Fill the hand round the steel tang of a pliers handle with a rigid cover, to which soft pads are moulded later; the same cover must fit both handles, one of them turned over, 200,000 a year. From the pivot's axis and the tool's mid plane, the tang has a machined neck 12 mm thick, with flanks rising at 13° from (13.1, 3.3) to x=30 and (6.6, 14.8) to x=16; then it is forged, with y=12 to 20.9 and 10.6 mm thick at x=50, y=17.4 to 23.9 and 9.4 mm at x=98, and a tip at x=145.5, all along a 299 mm arc about (97, −279). The pads need 1 to 2 mm of depth, outside from x=29 to 141 and inside from x=66 to 132; the cover must stay within y=0 to 32, clear the other half's jaw, whose flank lies from (6.3, 14.3) to (−7.2, 25.6) at full opening, and bear a 600 N squeeze at x=125 and a 500 N pull, in rain and oil.

A bowed tang needs a bowed bore, so the bore tapers along the same arc. The cover can then be pushed on, and the mould's curved core bar can swing out. It is injection moulded in PVC, which polyurethane adhesive bonds.

The bore has 0.05 mm at the two faces and the outer flank of the machined neck, which locate the cover; a notch leaves the inner flank open. Along the forged tang it has 0.3 mm a side for adhesive, which takes up the forging's scatter. Some 3,000 mm² of bond carry the 500 N pull at 0.17 MPa. The bore runs on past the tang's tip, so the cover seats at the neck and not at its end.

The shape is symmetric about the mid plane, where the mould parts, so one moulding fits both handles. Recesses 1.9 mm deep outside and 1.5 mm inside take the pads, and their steps have 1° of draft. Four 1.5 mm channels join them, so one shot can fill both. The cover itself reaches y=26.6, under the outer pad.

The part in CadQuery (millimetres):

```python
"""Grip core."""

from math import cos, radians, sin, tan
import cadquery as cq

THICK = 12
FACE = THICK / 2
DISC_R = 13.5
JAW_W = 15
SHOULDER_ANGLE = 24  # from the Y axis to the point where the neck's outer flank starts
SHOULDER_R, NECK_ROOT_ANGLE, NECK_ANGLE = 16.2, 14, 13
NECK_END = 36
TANG = (
    (2, -2, 17, 7.3, 1, 1),
    (18, 3, 17, 6.9, 1, 1),
    (34, 8.4, 18.3, 5.9, 0.9, 0.9),
    (50, 12, 20.9, 5.3, 0.8, 0.75),
    (66, 14.9, 22.8, 5, 0.75, 0.7),
    (82, 16.8, 23.8, 4.8, 0.75, 0.7),
    (98, 17.4, 23.9, 4.7, 0.75, 0.7),
    (114, 17, 23, 4.6, 0.75, 0.7),
    (130, 15.7, 21.3, 4.5, 0.75, 0.7),
    (146, 13.6, 18.8, 4.3, 0.75, 0.7),
    (162, 10.6, 15.5, 4.1, 0.75, 0.7),
)
FORGE_DRAFT = 5
BORE_END = ((153, 15), -30, 24, 1.2)  # the grip's bore is deeper, so that the tang never bottoms
NECK_GAP, BOND_GAP = 0.05, 0.3  # a side: the grip seats on the machined neck, and adhesive takes up the forged tang's scatter
GRIP = (
    (0, 3.3, 19, 8.3, 1, 1, 12),
    (16, 3.7, 19.8, 8.7, 1, 1, 12),
    (32, 5.4, 21.3, 8.9, 0.85, 0.87, 12),
    (48, 7.9, 24.2, 9.1, 0.8, 0.75, 13.5),
    (64, 11.1, 26.6, 9.1, 0.8, 0.7, 16),
    (80, 13.4, 28.1, 9, 0.8, 0.7, 18.3),
    (96, 14.2, 28.5, 8.8, 0.8, 0.7, 19.1),
    (112, 13.5, 27.1, 8.5, 0.8, 0.7, 18.1),
    (128, 12, 25.3, 8.2, 0.8, 0.7, 16.4),
    (144, 10, 24.3, 7.9, 0.75, 0.7, 15.2),
    (163, 7.5, 22, 7.6, 0.75, 0.7, 13.8),
)
MOULD_DRAFT = 1  # on the steps; the rounded skin has draft of its own
MOUTH, MOUTH_R = cq.Plane(origin=(2.2, 19.3, 0), normal=(5, 6.4, 0)), 0.8
CAP = ((155, 16), -30, 36, 2)  # tip, slant, dome radius and edge radius
NOTCH_END, NOTCH_Y = 30.5, 8
RECESS_DEPTH = (1.5, 1.9, 1.4)  # under the pads: inside, outside and on the faces
CHANNELS, CHANNEL_D, CHANNEL_Z = (84, 102), 1.5, 6.8  # they feed the inner pad and key both pads
CHANNEL_Y = (12, 27)
STEADY, STEADY_W = (126, 20.3), 2  # a pin and a saddle hold the mould's core bar here; the pads fill their windows
LIP = [(14, 9, 0), (21.5, 4.1, 6), (30, 3.8, 0), (14, 0, 0)]  # rounds the mouth's inner corner
OUTER_PAD = [(22.5, 27, 0), (38.5, 11.3, 6), (52.3, 12.8, 3), (53.8, 15.8, 0.5), (87, 22.9, 120), (138.8, 18.2, 4), (144, 32, 0), (40, 36, 0)]
INNER_PAD = [(66.5, 5, 0), (132, 5, 0), (132.5, 14.2, 1), (91.5, 19.2, 120), (66, 14.9, 1.5)]


def polar(r, angle, start=(0, 0)):
    return (start[0] + r * cos(radians(angle)), start[1] + r * sin(radians(angle)))


SHOULDER = polar(SHOULDER_R, 90 - SHOULDER_ANGLE)
NECK_ROOT = polar(DISC_R, NECK_ROOT_ANGLE)


def section(draft, x, inner, outer, high, full_in, full_out, crown=None):
    """A rounded section across X, drafted from the mid plane. Fullness 0.55 is an ellipse, 1 is nearly square."""
    crown, edges = crown or (inner + outer) / 2, []
    for side, full in ((inner, full_in), (outer, full_out)):
        lean = full * high * tan(radians(draft)) * (1 if side < crown else -1)
        for z in (high, -high):
            points = [(side, 0), (side + lean, full * z), (crown + full * (side + lean - crown), z), (crown, z)]
            edges.append(cq.Edge.makeBezier([cq.Vector(x, *point) for point in points]))
    return cq.Wire.assembleEdges(edges)


def body(rows, inset=(0, 0, 0), draft=0):
    """A loft through the rows, set in on the inside, the outside and the faces."""
    sections = [section(draft, x, a + inset[0], b - inset[1], h - inset[2], *form) for x, a, b, h, *form in rows]
    return cq.Workplane(obj=cq.Solid.makeLoft(sections))


def domed(solid, tip, slant, radius, edge_radius):
    """Ends a loft in a slanted dome with a rounded edge."""
    dome = cq.Workplane().sphere(radius).rotate((0, 0, 0), (0, 0, 1), 180).translate((-radius, 0, 0))
    beyond = (
        cq.Workplane()
        .box(2 * radius, 3 * radius, 3 * radius)
        .translate((radius / 2, 0, 0))
        .cut(dome)
        .rotate((0, 0, 0), (0, 0, 1), slant)
        .translate((*tip, 0))
    )
    return solid.cut(beyond).faces("%SPHERE").edges().fillet(edge_radius)


def neck_line(start, shift=0):
    """A broached flank of the neck, which runs out of the forged tang."""
    return [(x, start[1] + shift + (x - start[0]) * tan(radians(NECK_ANGLE))) for x in (start[0], NECK_END)]


def tang(neck_gap, gap, end):
    """The forged tang, with the faces and flanks of its neck machined."""
    rear, wide = TANG[-1][0], 2 * JAW_W
    machined = (
        cq.Workplane()
        .polyline([(0, 0), *neck_line(NECK_ROOT, -neck_gap), (NECK_END, 0), (rear, 0), (rear, wide), (NECK_END, wide), *neck_line(SHOULDER, neck_gap)[::-1]])
        .close()
        .extrude(FACE + neck_gap, both=True)
    )
    return domed(body(TANG, (-gap, -gap, -gap), FORGE_DRAFT), *end).intersect(machined)


def zone(corners):
    """A rounded plan outline, carried right through the grip's height; it widens toward both faces, for draft."""
    plan = cq.Face.makeFromWires(cq.Wire.makePolygon([cq.Vector(x, y, 0) for x, y, _ in corners], close=True))
    for x, y, radius in corners:
        if radius:
            corner = min(plan.Vertices(), key=lambda v: (v.Center() - cq.Vector(x, y, 0)).Length)
            plan = plan.fillet2D(radius, [corner])
    outline = plan.outerWire()
    wide = outline.offset2D(THICK * tan(radians(MOULD_DRAFT)), "intersection")[0]
    half = cq.Solid.makeLoft([outline, wide.translate(cq.Vector(0, 0, THICK))])
    return cq.Workplane(obj=half).mirror("XY", union=True)


def sleeve():
    """The grip's skin, with its slanted mouth and domed end."""
    return (
        domed(body(GRIP), *CAP)
        .cut(cq.Workplane(MOUTH).rect(100, 100).extrude(-50))
        .faces("%PLANE")
        .edges()
        .fillet(MOUTH_R)
        .cut(zone(LIP))
    )


def bore():
    """The room for the tang and its adhesive, and the notch that leaves the neck's inner flank open."""
    notch = cq.Workplane().rect(NOTCH_END, NOTCH_Y, centered=False).extrude(FACE + NECK_GAP, both=True)
    return tang(NECK_GAP, BOND_GAP, BORE_END).union(notch)


def recesses():
    """The room that the core leaves for the two pads."""
    return zone(OUTER_PAD).union(zone(INNER_PAD)).cut(body(GRIP, RECESS_DEPTH))


def channels(start=CHANNEL_Y[0]):
    """The channels over and under the bore, and the hole of the pin that steadies the core bar from the inside."""
    plane = cq.Workplane("XZ", origin=(0, start, 0))
    pin = plane.center(STEADY[0], 0).circle(STEADY_W / 2).extrude(start - STEADY[1] + STEADY_W)
    return (
        plane.pushPoints([(x, z) for x in CHANNELS for z in (CHANNEL_Z, -CHANNEL_Z)])
        .circle(CHANNEL_D / 2)
        .extrude(start - CHANNEL_Y[1])
        .union(pin)
    )


def saddle():
    """The window of the saddle that steadies the core bar from the outside."""
    (x, y), half = STEADY, STEADY_W / 2
    return zone([(x - half, y, 0), (x + half, y, 0), (x + half, CHANNEL_Y[1], 0), (x - half, CHANNEL_Y[1], 0)])


result = sleeve().cut(recesses()).cut(channels()).cut(saddle()).cut(bore())
```
